A combat robot is switched off by pulling a plug out of a socket, which sits above the floor on two long M4 bolts. People pull crookedly, and the bolts alone would sway. This part steadies the socket. Datum: the socket's axis at floor level, z up.

- The socket's round body is 40 mm across and hangs down to z = 14. A flat shelf lies above this part, its underside at z = 33.
- Bolts at (25.5, 24.5) and (−25.5, −24.5). A 9 mm washer and a nut on each can clamp down onto this part.
- Two terminals, within 12 mm of the axis in x, leave the body toward +y at about z = 19. Their wires are fitted before the socket is lowered in.
- Side pull: 20 N at z = 85.
- One a year.

The side pull should go from the socket's body straight to the floor, so the part is an upright ring on a broad foot. The ring is 48 mm outside, with a 40.6 mm bore that leaves 0.3 mm round the body. It is 33 mm high, up to the shelf, and so guides 19 mm of the body. A 0.5 mm bevel at the top helps it in.

The foot is a strip 16 mm wide and 6 thick, laid diagonally through both bolts. Washers and nuts clamp it there, outside the ring. Its holes are 4.7 mm.

A window 28 mm wide is open at the top and reaches down to z = 13, so the wired terminals drop in from above. Below it the ring is whole, where the bending is greatest: 20 N × 85 mm / 5300 mm³ = 0.3 MPa. That is little even across printed layers.

It is printed in PETG, standing on its foot, without support.

The part in CadQuery (millimetres):

```python
"""Socket stand. Takes the side load of the plug off the two long bolts"""

import math

import cadquery as cq

BOTTOM = -42
M3 = 3
M4 = 4
M5 = 5
CLEAR = {2: 2.4, M3: 3.4, M4: 4.5, M5: 5.5}
LEAD_IN = 0.5
SOCKET_Z = -6
SOCKET_BOLT = (25.5, 24.5)
STAND_D, STAND_BORE, STAND_FOOT, STAND_EAR, STAND_WINDOW = 48, 40.6, 6, 16, (28, 20)
SHELF_T = 3
SIDES = (1, -1)
SOCKET_HOLES = [(s * SOCKET_BOLT[0], s * SOCKET_BOLT[1]) for s in SIDES]

height = SOCKET_Z - SHELF_T - BOTTOM
foot_length = 2 * math.hypot(*SOCKET_BOLT) + STAND_EAR
foot_angle = math.degrees(math.atan2(SOCKET_BOLT[1], SOCKET_BOLT[0]))

window = (  # for the terminals
    cq.Workplane("XY", origin=(0, 0, height - STAND_WINDOW[1]))
    .box(STAND_WINDOW[0], STAND_D, STAND_WINDOW[1], centered=(True, False, False))
)

stand = (
    cq.Workplane("XY")
    .slot2D(foot_length, STAND_EAR, foot_angle)
    .extrude(STAND_FOOT)
    .union(cq.Workplane("XY").circle(STAND_D / 2).extrude(height))
    .faces(">Z")
    .workplane()
    .cskHole(STAND_BORE, STAND_BORE + 2 * LEAD_IN, 90)
    .cut(window)
    .copyWorkplane(cq.Workplane("XY", origin=(0, 0, STAND_FOOT)))
    .pushPoints(SOCKET_HOLES)
    .hole(CLEAR[M4] + 0.2)
)

result = stand
```
